- Closes the back of a C19 outlet and keeps its three live and earth contacts in place and apart.
- All positions in mm from the centre of the outlet's flat back.
- The back carries 2.4 mm studs at (±11, ±10.5), to be headed over this part, and barriers 1 mm thick and 1.5 high: one 34 long on the centre line, one 6 long across it at (0, −3).
- The contacts are 3.7 thick and reach 6.75 below the back. They occupy x 1.7 to 17.7 at y −4, the same mirrored, and x −11.2 to 4.8 at y 4.
- Their tabs, 6.3 x 0.8, leave at (14.5, −5.45), (−14.5, −2.55) and (−8, 5.45). They end 16.5 below the back, and terminals need the last 8.
- Outlet and cap together pass through a 38.6 x 30.6 window.
- Pushing a plug in presses the contacts down with up to 60 N.
- Flame-retardant; 80,000 a year.

I mould a tray in flame-retardant PA6, with every opening in the direction of pull, so the mould needs no side cores. It is 8.5 mm deep with a 1.5 mm floor. That leaves the last 8 mm of each tab free for its terminal.

Each contact has its own groove, 4.1 mm wide for a 3.7 mm contact. The grooves are 7.0 mm deep, so the contacts float by 0.25 mm and can't hold the cap off its seat. When a plug goes in, they come down on the floor. Slots of 6.5 x 1.0 mm let the tabs through.

Between the grooves, shallow slots take the outlet's barriers with 0.3 mm of play. They locate the cap, and the joint between poles is no longer a straight path.

A flange 27 mm wide and 2 mm thick has four 2.6 mm holes for the studs. At 38 mm long, the cap still passes the panel window.

The part in FreeCAD (millimetres):

```python
"""C19 cap."""

import math

import FreeCAD as App
import Part
from FreeCAD import Vector

DRAFT = 0.6
WALL = 1.5
C19_PINS = [(6.5, -4), (-6.5, -4), (0, 4)]
STRIP, FOLD_R, RAIL_H, LEAF_Y = 0.8, 0.65, 5.3, 1.45
FOLD_Z = -RAIL_H - FOLD_R - STRIP / 2
CAP_H = STRIP / 2 - FOLD_Z + 0.25 + WALL  # the contacts float 0.25, and can't hold the cap off its seat
TAB_W = 6.3
C19_TAB_X = 8
C19_SEATS = [
    App.Placement(Vector(x, y, 0), App.Rotation(Vector(0, 0, 1), turn))
    for (x, y), turn in zip(C19_PINS, (0, 180, 180))
]
GROOVE, CAP_FLANGE_T = 4.1, 2
C19_CAP, C19_FLANGE_W, C19_GROOVES = (38, 15.4, 1), 27, [(9.7, -4, 16.4, GROOVE), (-9.7, -4, 16.4, GROOVE), (0, 4, 34, GROOVE)]
TONGUE_T, TONGUE_PLAY = 1, 0.3  # the body's ribs run on into the cap, between the poles
C19_TONGUES = [(0, 0, 34, TONGUE_T), (0, -3, TONGUE_T, 6)]
STAKE_D = 2.4
C19_STAKES = [(x, y) for x in (-11, 11) for y in (-10.5, 10.5)]


def drafted(length, width, corner, depth):
    """A prism that narrows from height 0 down to depth."""
    inset = depth * math.tan(math.radians(DRAFT))
    x, y = length / 2, width / 2
    cx, cy = x - corner, y - corner  # centres of the corners

    across = Part.Face(Part.makePolygon([
        Vector(-cx, -y, 0),
        Vector(-cx, y, 0),
        Vector(-cx, y - inset, -depth),
        Vector(-cx, -y + inset, -depth),
        Vector(-cx, -y, 0),
    ])).extrude(Vector(2 * cx, 0, 0))
    along = Part.Face(Part.makePolygon([
        Vector(-x, -cy, 0),
        Vector(x, -cy, 0),
        Vector(x - inset, -cy, -depth),
        Vector(-x + inset, -cy, -depth),
        Vector(-x, -cy, 0),
    ])).extrude(Vector(0, 2 * cy, 0))

    corners = []
    for px, py, turn in [(cx, cy, 0), (-cx, cy, 90), (-cx, -cy, 180), (cx, -cy, 270)]:
        base = Vector(px, py, -depth)
        cone = Part.makeCone(corner - inset, corner, depth, base, Vector(0, 0, 1), 90)
        cone.rotate(base, Vector(0, 0, 1), turn)
        corners.append(cone)

    return across.multiFuse([along] + corners).removeSplitter()


length, width, corner = C19_CAP

tray = drafted(length, width, corner, CAP_H).fuse(drafted(length, C19_FLANGE_W, 3, CAP_FLANGE_T)).removeSplitter()

for x, y, *size in C19_GROOVES:
    tray = tray.cut(drafted(*size, 0.3, CAP_H - WALL).translated(Vector(x, y, 0)))

for x, y, *size in C19_TONGUES:
    dx, dy = [side + TONGUE_PLAY for side in size]
    depth = WALL + TONGUE_PLAY
    tongue = Part.makeBox(dx, dy, depth, Vector(x - dx / 2, y - dy / 2, -depth))
    tray = tray.cut(tongue)

for x, y in C19_STAKES:
    stake = Part.makeCylinder(STAKE_D / 2 + 0.1, CAP_FLANGE_T, Vector(x, y, -CAP_FLANGE_T))
    tray = tray.cut(stake)

tabs = [seat.multVec(Vector(C19_TAB_X, -LEAF_Y, 0)) for seat in C19_SEATS]
slot_l, slot_w = TAB_W + 0.2, STRIP + 0.2
for tab in tabs:
    slot = Part.makeBox(slot_l, slot_w, WALL, Vector(tab.x - slot_l / 2, tab.y - slot_w / 2, -CAP_H))
    tray = tray.cut(slot)

result = tray.removeSplitter()
Part.show(result)
```
